A small manifold carries a 3/2 pilot valve on an air cylinder's flat top; positions count from the middle of the lower edge of its pilot face. The pilot's supply, cylinder and exhaust ports lie in a row at 5 mm pitch, 3.2 mm up, with M2 screws at ±8.5 mm, 5 mm up. Below, a 1.6 mm cylinder port lies 4.2 mm back on the centre line, and two M2.5 threads lie 9 mm back, 1.5 and 7.9 mm toward the exhaust side. An M5 tube fitting enters from above, 12 mm back on the supply port's line, and an M5 silencer from the exhaust side, 13.8 mm back and 3.8 mm up. The silencer's head, a hexagon 7 mm across flats, stands out over the cylinder's top. Every port joint gets an O-ring 2 x 1 and must hold 7 bar.

The block is milled from 6061 flat bar, 19 x 22 x 9 mm, and anodised. Every passage is a straight 1.6 mm drilling that starts under a port and ends in another hole, so nothing has to be plugged.

The supply and exhaust drillings run 12.3 mm back from the pilot face into the two M5 holes. The middle one runs 5 mm and meets the hole that comes up from the cylinder. At 9 mm high, the block has room for the fitting's 6.8 mm deep hole to reach the supply drilling.

Each port has a recess 4 mm wide and 0.75 mm deep, which squeezes the 1 mm cord by 25% and lets the faces meet metal to metal. The M2.5 screws pass on either side of the exhaust drilling, with 0.75 mm of wall at the nearer one. Their heads sit in 2.7 mm counterbores.

The silencer's hexagon doesn't clear the cylinder at every angle. Its corners reach 4.04 mm from an axis that lies 3.8 mm up, so a corner that points down strikes the cylinder's top by 0.24 mm and holds the block off its seat. So the silencer is fitted before the block goes on: it is stopped at the last flat before it is tight, with that flat parallel to the block's underside, and held there with thread lock. The flat clears by 0.3 mm, and a silencer set 5 degrees out still clears by 0.14 mm. Stopping short of tight leaves a gap of at most a sixth of a turn, 0.13 mm, under the head; the thread lock fills the thread there, and only spent air passes it.

The model, in FreeCAD:

```python
"""Air block."""

import math
import FreeCAD as App
import Part
from FreeCAD import Vector

BARREL_AT = 39
FITTING_AT = 27
BLOCK_L, BLOCK_W, BLOCK_H = 19, 22, 9
AIR_D, AIR_PITCH, AIR_H, INLET_AT = 1.6, 5, 3.2, 34.8  # supply, cylinder and exhaust ports in a row
AIR_SEAL_D, AIR_SEAL = 4, 0.75  # for O-rings 2 x 1
SILENCER_AT = 25.2
SILENCER_H = 3.8
BLOCK_SCREW_YS, BLOCK_SINK_D, BLOCK_SINK = (1.5, 7.9), 4.8, 2.7
FITTING_X, INLET_X, SILENCER_X = FITTING_AT - BARREL_AT, INLET_AT - BARREL_AT, SILENCER_AT - BARREL_AT
LONG_PASSAGE, SHORT_PASSAGE = 0.3 - FITTING_X, 0.8 - INLET_X
PILOT_T = 10
PILOT_PITCH = 17
PLAY = 0.2
AIR_TAP, PILOT_TAP, BLOCK_TAP = (5, 0.8, 5.4, 6.8), (2, 0.4, 4.8, 6), (2.5, 0.45, 6.5, 7.7)
TAPS_AT = 30
UP = Vector(0, 0, 1)
DOWN = Vector(0, 0, -1)
FRONT = Vector(1, 0, 0)
SIDE = Vector(0, 1, 0)


def disc(origin, normal, d, z0, z1):
    """A round step or bore from z0 to z1 along the normal."""
    return Part.makeCylinder(d / 2, z1 - z0, origin + normal * z0, normal)


def drilled(origin, normal, d, depth):
    """A blind hole with its 118 degree point, down from the origin."""
    point = d / 2 / math.tan(math.radians(59))
    return [
        disc(origin, normal, d, -depth, 0),
        Part.makeCone(0, d / 2, point, origin - normal * (depth + point), normal),
    ]


def tapped(origin, normal, d, pitch, thread, depth):
    return drilled(origin, normal, d - pitch, depth) + [disc(origin, normal, d, -thread, 0)]


block = Part.makeBox(BLOCK_L, BLOCK_W, BLOCK_H, Vector(-BLOCK_L, -BLOCK_W / 2, 0))

holes = []
for y, depth in ((-AIR_PITCH, LONG_PASSAGE), (0, SHORT_PASSAGE), (AIR_PITCH, LONG_PASSAGE)):
    port = Vector(0, y, AIR_H)
    holes += drilled(port, FRONT, AIR_D, depth)
    holes.append(disc(port, FRONT, AIR_SEAL_D, -AIR_SEAL, 0))

holes += tapped(Vector(FITTING_X, -AIR_PITCH, BLOCK_H), UP, *AIR_TAP)  # supply, M5
holes += tapped(Vector(SILENCER_X, BLOCK_W / 2, SILENCER_H), SIDE, *AIR_TAP)  # exhaust, M5; the silencer is locked with a flat down

inlet = Vector(INLET_X, 0, 0)  # to the cylinder
holes += drilled(inlet, DOWN, AIR_D, AIR_H + 1)
holes.append(disc(inlet, DOWN, AIR_SEAL_D, -AIR_SEAL, 0))

for side in (-1, 1):
    holes += tapped(Vector(0, side * PILOT_PITCH / 2, PILOT_T / 2), FRONT, *PILOT_TAP)

for y in BLOCK_SCREW_YS:
    screw = Vector(TAPS_AT - BARREL_AT, y, BLOCK_H)
    holes.append(disc(screw, UP, BLOCK_TAP[0] + PLAY, -BLOCK_H, 0))
    holes.append(disc(screw, UP, BLOCK_SINK_D, -BLOCK_SINK, 0))

for hole in holes:
    block = block.cut(hole)

result = block
Part.show(result)
```
